- Carries spilled liquid from the floor of a shaker's heated chamber, down past the drive and electrics, to a shallow dish on the bench.
- Heights are above the bench. The chamber floor is a 6.35 mm aluminium plate with its top at 134.35 mm and a 19.2 mm hole.
- Directly below, the pipe passes a steel base plate that lies between 12.95 and 32 mm, through a 26 mm hole. It mustn't touch this plate.
- Liquid must enter without a lip to hold it back, and must drip clear of the base plate's underside.
- Spill: up to 1 litre of water or culture, at up to 65 °C. The floor is wiped with 70% ethanol.
- No load but its own weight.
- 400 a year.

This is a straight drop between two plates, so a length of stock tube does the job: 19.05 mm outside with a 1.5 mm wall, in 6063 aluminium. It is sawn to 124.35 mm and anodised against the spills. There is nothing to bend or machine.

The outside diameter leaves 0.15 mm in the floor's hole, a gap that adhesive fills and seals. The top end is level with the floor, because a standing rim would hold back a pool.

The lower end is 10 mm above the bench. That is about 3 mm below the base plate, so drops fall from the pipe and don't creep along the steel. It also limits the dish to a shallow one.

In the base plate's hole the pipe has about 3.5 mm all round. If the pipe is square to the floor, the floor and base plate can be out of line by that much before they touch through it. But the gap in the floor's hole lets the pipe lean by 0.15 mm in 6.35 mm. That is 2.8 mm at the base plate's underside, and leaves only 0.7 mm. So the pipe must be held square to the floor while the adhesive sets.

CAD program (FreeCAD, mm):

```python
"""Drain pipe. z = 0 is the top of the chamber floor, 134.35 mm above the bench; the pipe runs down from it."""

import FreeCAD as App
import Part
from FreeCAD import Vector

PLINTH_Z = 12
BASE_TOP = 128
DECK_T = 6.35
DECK_TOP = BASE_TOP + DECK_T
DRAIN = (19.05, 1.5)

bore = DRAIN[0] - 2 * DRAIN[1]
d = DRAIN[0]
height = DECK_TOP - PLINTH_Z + 2
z = PLINTH_Z - 2 - DECK_TOP

outer = Part.makeCylinder(d / 2, height, Vector(0, 0, z))
inner = Part.makeCylinder(bore / 2, height, Vector(0, 0, z))

result = outer.cut(inner)
Part.show(result)
```
